- Stands on a parking fork and holds back the slider of a robot's tool lock while the robot moves 8 mm, so that the lock opens.
- Datum: top face of the 6 mm aluminium fork.
- Below the datum: a Ø5 seat, 4.5 deep, then a Ø3.4 hole through the last 1.5 mm. An M3×6 cap screw comes from underneath.
- Above it: the slider has a hole for a Ø5 pin and takes it between 2 and 7 mm up.
- Force: up to 100 N sideways, 6 mm above the datum.
- Life: 50,000 changes, in sanding dust.
- Need: 300 a year.

Sliding wear in dust decides the material: 420 stainless, which hardens and resists rust. It is turned in two chuckings. Only the solid shank is induction hardened; the threaded end stays soft.

The shank and the spigot are both Ø4.96, for 0.04 mm of play in the 5 mm holes. Between them a Ø6.6 collar, 2 mm high, beds on the fork, so the screw clamps the pin against a face. The 4 mm spigot stops 0.5 mm short of the seat's floor, which makes sure that the collar seats.

The M3×6 screw then reaches 4 mm into a thread 5 mm long. At the fork's face the spigot is hollowed by that thread, and the section modulus is 10.4 mm³. 100 N × 6 mm gives 58 MPa, which even soft 420 carries easily. A 0.4 mm chamfer on top leads the pin into the slider.

The part in OpenSCAD (millimetres):

```openscad
// Fork pin.

$fn = 96;

EDGE = 0.4;  // chamfer of the pin's top
LEAD_IN = 0.3;  // chamfer of the spigot's end and the collar
CORE = 2.5;  // tap drill of the M3 thread
POINT_ANGLE = 140;  // of blind holes
FORK_PIN_D = 5;
FORK_PIN_H = 7;
FORK_COLLAR_D = 6.6;
FORK_COLLAR_H = 2;
FORK_SPIGOT_L = 4;
FORK_PIN_PLAY = 0.04;
FORK_PIN_THREAD_L = 5;
FORK_PIN_DEPTH = 6;

eps = 0.01;

function point_h(d) = d / 2 / tan(POINT_ANGLE / 2);

// A drilled hole from z = 0 down, with its point and its thread.
module blind_hole(d, depth, thread_d, thread_l) {
    rotate_extrude()
        polygon([
            [0, eps],
            [thread_d / 2, eps],
            [thread_d / 2, -thread_l],
            [d / 2, -thread_l],
            [d / 2, -depth],
            [0, -depth - point_h(d)]
        ]);
}

// From the spigot's end up; z = 0 under the collar.
module fork_pin_outside() {
    pin = (FORK_PIN_D - FORK_PIN_PLAY) / 2;
    collar = FORK_COLLAR_D / 2;
    rotate_extrude()
        polygon([
            [0, -FORK_SPIGOT_L],
            [pin - LEAD_IN, -FORK_SPIGOT_L],
            [pin, LEAD_IN - FORK_SPIGOT_L],
            [pin, 0],
            [collar, 0],
            [collar, FORK_COLLAR_H - LEAD_IN],
            [collar - LEAD_IN, FORK_COLLAR_H],
            [pin, FORK_COLLAR_H],
            [pin, FORK_PIN_H - EDGE],
            [pin - EDGE, FORK_PIN_H],
            [0, FORK_PIN_H]
        ]);
}

difference() {
    fork_pin_outside();
    translate([0, 0, -FORK_SPIGOT_L])
        rotate([180, 0, 0])
            blind_hole(CORE, FORK_PIN_DEPTH, 3, FORK_PIN_THREAD_L);
}
```
